The end skirt of a rail cart is a 4 mm steel sheet held along its top by M6 screws at both ends, 884 mm apart. Design the piece that holds the middle screw; 80 a year. It hangs from the underside of a steel channel whose lower flange is 40 mm deep. The skirt's back lies 4 mm behind the channel's outer face, and the screw sits 28 mm below the channel. A sensor window starts 18 mm to one side of the screw and 54 mm below the channel. Someone may push against the skirt there with 300 N. The skirt comes off for service.

A 45 mm length of 40 x 40 x 6 mm angle, sawn from bar and welded by its upper end to the channel, is enough. One leg lies against the skirt and carries the thread. The other runs inward, so a push on the skirt is taken by a leg on edge and by a weld 36 mm deep.

The M6 hole is 27 mm from the angle's corner and 28 mm below its top. Six millimetres of steel give a thread as long as the screw is thick, so no nut has to be held behind the skirt. The free edge ends 13 mm from the screw, and the lower end stays 9 mm above the window. The hole is tapped after welding.

The part in CadQuery (millimetres):

```python
"""Skirt tab.

x runs along the skirt from the angle's corner toward the window, y inward from the skirt's back, z up from the middle of the tab's length.
The channel's underside lies at z = 22.5.
"""

import cadquery as cq

RAIL_Z = 20
DECK_T = 10
DECK_Z = RAIL_Z + 580
UNDER_Z = DECK_Z - DECK_T
BAND_H = 80
BAND_Z = UNDER_Z - BAND_H
ANGLE_W, ANGLE_T, TAB_L = 40, 6, 45
SKIRT_Z = RAIL_Z + 120
SCREW_EDGE = 13
SCREW_LOW = 168
SCREW_HIGH = SKIRT_Z + BAND_Z - SCREW_LOW
TAB_HOLE = SCREW_HIGH - BAND_Z + TAB_L / 2
length = TAB_L
across = ANGLE_W - SCREW_EDGE
along = [TAB_HOLE]

angle = (
    cq.Workplane("XY")
    .polyline(
        [
            (0, 0),
            (ANGLE_W, 0),
            (ANGLE_W, ANGLE_T),
            (ANGLE_T, ANGLE_T),
            (ANGLE_T, ANGLE_W),
            (0, ANGLE_W),
        ]
    )
    .close()
    .extrude(length / 2, both=True)
    .copyWorkplane(cq.Workplane("XZ"))
    .pushPoints([(across, z) for z in along])
    .hole(6, ANGLE_T)
)

result = angle
```
